- Holds a front roller of a robotic mower under a swivelling steel stem.
- Datum: the swivel axis at ground level; z up, mm.
- Stem: ends in a Ø9 knurl from z 68 to 78; above that it is Ø12.
- Roller: Ø68 and 36 wide, 39.2 over its hubs. Its axis is 24 from the swivel axis, at z 34.
- Axle: Ø6, with 47 between its two end stops.
- The mower's floor lies above at z 84. The carrier of the charging contacts is screwed under it: its underside is at z 80.5 and begins 29 from the axis. Its screw heads, down to z 77, and its ribs come no nearer than 44. A second caster swivels 124 away, so stay within 58 of the axis.
- Load: up to 88 N, the mower's whole weight on one roller.
- Wet grass, grit, stones.
- 40,000 pieces a year.

The load hangs 24 mm off the swivel axis, so 88 N puts 2.1 N m into the joint with the stem. I mould the fork in PA6-GF30 directly round the knurl, which leaves no joint to work loose. A boss of 15.6 mm gives about 3 mm of plastic round the steel and closes 2 mm below its end. A cross rib ties it to both legs.

The boss is the tight spot: its lower edge clears the roller by about 2 mm. The crown is 3.5 mm thick and ends at z 78, 6 mm under the mower's floor but only 2.5 mm under the contact carrier. Its corners reach 41 mm from the axis, so they swing past the carrier's screw heads with about 3 mm to spare.

The gap between the legs widens downward for draft and is 40.4 mm at the axle, so the roller has 0.6 mm a side. The legs are 3.2 mm thick there. Half the load on a 6 mm axle presses with 44 / (6 × 3.2) = 2.3 MPa. One pin through the mould forms both 6.2 mm holes in line.

The model, in build123d:

```python
"""Caster fork."""

import math
from build123d import *

LUG_X = 30
TRAIL = 24
ROLLER_R = 34
FORK_TOP, FORK_GAP, FORK_LEG, AXLE_D = 78, 40, 4, 6
STEM_BEARINGS = (90, 112)  # undersides of the two 608 bearings
CUT = Mode.SUBTRACT


def lean(height, degrees):
    return abs(height) * math.tan(math.radians(degrees))


def oblong(w, h, r=0, x=0, y=0):
    return [(x + a * w / 2, y + b * h / 2, r) for a, b in ((1, -1), (1, 1), (-1, 1), (-1, -1))]


def outline(corners, grow=0, z=0):
    """A closed wire through corners (x, y[, radius]), counter-clockwise, set out by grow."""
    points, bends = [Vector(c[0], c[1], z) for c in corners], []
    for k, corner in enumerate(corners):
        a, b = (points[k] - points[k - 1]).normalized(), (points[(k + 1) % len(points)] - points[k]).normalized()
        turn = math.atan2(a.cross(b).Z, a.dot(b))
        out = Vector(a.Y + b.Y, -a.X - b.X, 0).normalized()
        tip = points[k] + out * grow / math.cos(turn / 2)
        r = max(corner[2] + math.copysign(1, turn) * grow, 0.2) if corner[2:] and corner[2] else 0
        reach, sag = r * abs(math.tan(turn / 2)), r / math.cos(turn / 2) - r
        bends.append((tip - a * reach, tip - out * math.copysign(sag, turn), tip + b * reach))
    edges = []
    for (start, middle, end), following in zip(bends, bends[1:] + bends[:1]):
        edges += [Edge.make_three_point_arc(start, middle, end)] if (end - start).length > 1e-6 else []
        edges += [Edge.make_line(end, following[0])] if (following[0] - end).length > 1e-6 else []
    return Wire(edges)


def prism(corners, z0, z1, draft=0, grow=0, edge=0):
    """The plan at z0 raised to z1, narrowing by draft, with its far edge rounded."""
    if draft:
        solid = Solid.make_loft([outline(corners, grow, z0), outline(corners, grow - lean(z1 - z0, draft), z1)], ruled=True)
    else:
        solid = Solid.extrude(Face(outline(corners, grow, z0)), (0, 0, z1 - z0))
    return solid.fillet(edge, solid.faces().sort_by(Axis.Z)[-1 if z1 > z0 else 0].edges()) if edge else solid


def turned(*points):
    """A body of revolution about z through (r, z[, corner radius])."""
    return Solid.revolve(Plane.XZ * Face(outline(points)), 360, Axis.Z)


def peg(d, z0, z1, draft=0):
    """A round boss or hole of diameter d at z0, narrowing towards z1."""
    return turned((0, z0), (d / 2, z0), (d / 2 - lean(z1 - z0, draft), z1), (0, z1))


def rib(a, b, t, z0, z1, draft=0.5):
    """A rib from a to b in plan, t thick at its root z0."""
    angle = math.degrees(math.atan2(b[1] - a[1], b[0] - a[0]))
    return Pos((a[0] + b[0]) / 2, (a[1] + b[1]) / 2) * Rot(0, 0, angle) * prism(oblong(math.dist(a, b), t), z0, z1, draft)


def cross_hole(d, y, z, x0=-2 * LUG_X, x1=2 * LUG_X):
    return Pos(0, y, z) * Rot(0, 90, 0) * peg(d, x0, x1)


STEM_FOOT, STEM_KNURL = 68, 9
CLIP_Z = STEM_BEARINGS[1] + 7.1


def make_caster_stem():
    with BuildPart() as stem:
        add(turned((0, STEM_FOOT), (STEM_KNURL / 2 - 0.5, STEM_FOOT), (STEM_KNURL / 2, STEM_FOOT + 0.5), (STEM_KNURL / 2, FORK_TOP, 0.4), (6, FORK_TOP),
                   (6, STEM_BEARINGS[0] - 0.5), (5.5, STEM_BEARINGS[0]), (4, STEM_BEARINGS[0]),
                   (4, CLIP_Z), (3, CLIP_Z), (3, CLIP_Z + 0.8), (4, CLIP_Z + 0.8), (4, CLIP_Z + 2.5), (3.5, CLIP_Z + 3), (0, CLIP_Z + 3)))  # 608 seats, DIN 6799 groove
    return stem.part


under, half, tip = FORK_TOP - 3.5, FORK_GAP / 2, ROLLER_R - 8
side = [(-TRAIL - 8, tip, 7.9), (-TRAIL + 13.5, tip, 7.9), (11, FORK_TOP - 12, 10), (11.5, FORK_TOP), (-TRAIL - 9, FORK_TOP)]
front = [(-half - 0.3, tip), (-half + 0.3, under, 1.5), (half - 0.3, under, 1.5), (half + 0.3, tip), (half + FORK_LEG - 0.7, tip), (half + FORK_LEG - 0.1, FORK_TOP),
         (-half - FORK_LEG + 0.1, FORK_TOP), (-half - FORK_LEG + 0.7, tip)]
with BuildPart() as fork:
    add(Plane.YZ * prism(side, -30, 30))
    add(Plane.XZ * prism(front, -50, 50), mode=Mode.INTERSECT)
    add(peg(15.6, under, STEM_FOOT - 2, 1))
    add(rib((-half - 1, 0), (half + 1, 0), 2.4, under, STEM_FOOT))
    add(make_caster_stem(), mode=CUT)
    add(cross_hole(AXLE_D + 0.2, -TRAIL, ROLLER_R), mode=CUT)

result = fork.part
```
